Each rear crank of a mower's height linkage swings on a shoulder screw that is held by the machine's side wall. The part wanted here carries that screw.

- Wall: 5 mm steel with a 12.2 mm hole. Its outer face must stay smooth, as a track runs 10 mm away.
- The screw has a 12 mm shoulder and an M10 end 16 mm long. The shoulder's end must seat 20.5 mm inside the wall's inner face, square to it.
- The crank's bush has a 24 mm flange, which runs 0.5 mm from that seat and may touch it.
- Load: 2 kN across the screw, 15 mm inward of the seat.
- Mud must not reach the thread from outside.
- Needed: 2,400 a year.

This is a short round post with a thread, so it is turned from S235 bar, which welds readily to the wall.

The body is 25 mm across, enough to back the whole 24 mm bush flange, and 20.5 mm long to put the seat in place. A 12 mm pilot, 5 mm long, centres it in the wall's hole and ends flush outside, where it is welded.

The load acts 35.5 mm from the wall and pries the boss about its rim, which the chamfer brings in to a radius of 12 mm: 2,000 × 35.5 / 12 = 5.9 kN on the pilot, if it holds alone. At the drill's end 56 mm² of pilot is left, so the stress is about 105 MPa.

The outside weld alone is too weak for that force. The pilot's 0.5 mm chamfer is its only groove, so without counting on penetration π × 12 × 0.5 = 19 mm² is left once it is dressed flush, and 5.9 kN loads it to about 310 MPa, above the steel's yield of 235. So a 3 mm fillet is also welded all round the body on the wall's inner face. Its throat is 2.1 mm, and the moment of 71 N m then stresses it to 71,000 / (π × 12.5² × 2.1) = 69 MPa. It is weld metal and no part of the turned piece, so the program only notes it.

The hole is blind, which keeps mud out. It is tapped 18.25 mm deep, so the 16 mm screw end never bottoms. Tapping follows welding, so heat cannot spoil the thread.

CAD program (build123d, mm):

```python
"""Crank boss."""

import math
from build123d import *

PITCH = {3: 0.5, 4: 0.7, 5: 0.8, 6: 1, 8: 1.25, 10: 1.5, 12: 1.75}  # ISO coarse threads
BREAK = 0.5  # lead-in chamfer of turned pieces
WALL_Y, WALL_T = 285, 5  # outer face
BAY_Y = WALL_Y - WALL_T
CRANK_T = 8
CRANK_Y = 248
TUBE_D = 25
CRANK_PIN_L = 30
CRANK_HUB_L = 23
BOSS_TAP = 18.25
BOSS_DRILL = 20.5
PILOT_D = 12  # each boss stands in a hole of the wall, and is plug welded flush
HUB_Y = CRANK_Y + CRANK_T - CRANK_HUB_L
CRANK_BOSS_Y = HUB_Y + (CRANK_HUB_L + CRANK_PIN_L) / 2


def tan(angle):
    return math.tan(math.radians(angle))


def half_section(points):
    """The face of (radius, z) points that is revolved about z."""
    with BuildSketch(Plane.XZ) as face:
        with BuildLine():
            Polyline(*points, close=True)
        make_face()
    return face.sketch


def boss_profile(outside, length, pilot):
    """(radius, z) from the pin's seat to the end of the pilot."""
    r, tip, end = outside / 2, PILOT_D / 2, length + pilot
    return [(r - BREAK, 0), (r, BREAK), (r, length - BREAK), (r - BREAK, length), (tip, length), (tip, end - BREAK), (tip - BREAK, end)]


def boss(*sizes):
    outside, core = boss_profile(*sizes), (10 - PITCH[10]) / 2
    bore = [(0, BOSS_DRILL + core * tan(20)), (core, BOSS_DRILL), (core, BOSS_TAP), (5, BOSS_TAP), (5, 0)]  # M10, over its tap drill
    with BuildPart() as part:
        revolve(half_section([*outside, (0, outside[-1][1]), *bore]), Axis.Z)
    return part.part


CRANK_BOSS = (TUBE_D, BAY_Y - CRANK_BOSS_Y, WALL_T)  # a 3 mm fillet weld runs all round its body on the wall's inner face

result = boss(*CRANK_BOSS)
```
